On the back of a robot's base, a small panel carries the supply and network sockets. Seal it against dust and splashes. All positions are from the panel's centre.

- Panel: 106 x 62, corner radius 8, 2 thick.
- It lies in a recess 106.6 x 62.6. The opening behind it is 88 x 50, corner radius 7.
- The gap between the faces is 1 mm when the panel is closed. No stop sets it.
- Four M3 screws pass at X ±48.5, Y ±17. Their threads run through the wall to the inside, and are sealed with threadlocker.
- Nuts and terminals behind the panel reach X ±43 and Y ±23 and must stay free.
- The panel may be removed for repairs a few times in the product's life.
- Yearly need: 1,500.

With only four screws on a 2 mm panel, the seal has to be soft. Closed-cell foam, 1.5 mm as cut and 1 mm as closed, seals with little force and can be used again after a repair.

The frame takes the panel's outline, 106 x 62, so the recess locates it. The tight place is beside the screws, where the strip is narrow. I make the window 87.4 wide, 0.3 less per side than the opening. That leaves 3.2 mm of foam between each hole and the inside, and 2.9 mm outside it. The inner 0.3 mm hangs over the opening and isn't squeezed, so 2.9 mm seals on either side. The window's edge, at 43.7, still clears the nuts at 43. Above and below there are no screws, and the strip is 6 mm. The holes are 3.2 mm, close round the M3 screws, to keep as much foam as possible.

One stroke of a steel-rule die cuts it from sheet.

The screws must not be tightened hard. The foam's 2,150 mm² push back with only about 100 N, at some 0.05 MPa, while a single tight M3 screw pulls over 1,000 N and would crush it. Turn each screw until the panel just touches the foam, then one full turn more, crosswise in two halves: the thread's pitch of 0.5 mm closes the foam from 1.5 mm to 1. Threadlocker holds the screws there and seals their threads; put on fresh at each repair.

The part in CadQuery (millimetres):

```python
"""Panel gasket."""

import cadquery as cq

GASKET_SHEET = 1.5
PANEL = (106, 62)
PANEL_WINDOW = (88, 50)
PANEL_SCREWS = [(x, y) for x in (-48.5, 48.5) for y in (-17, 17)]


def flat(sketch, thickness, *holes):
    """A sheet of that outline, with (diameter, spots) holes."""
    sheet = cq.Workplane("XY").placeSketch(sketch).extrude(thickness)
    for d, spots in holes:
        sheet = sheet.faces(">Z").workplane(origin=(0, 0, 0)).pushPoints(spots).hole(d)
    return sheet


outline = cq.Sketch().rect(*PANEL).vertices().fillet(8)
window = cq.Sketch().rect(PANEL_WINDOW[0] - 0.6, PANEL_WINDOW[1]).vertices().fillet(7)

result = flat(outline, GASKET_SHEET, (3.2, PANEL_SCREWS)).cut(flat(window, GASKET_SHEET))
```
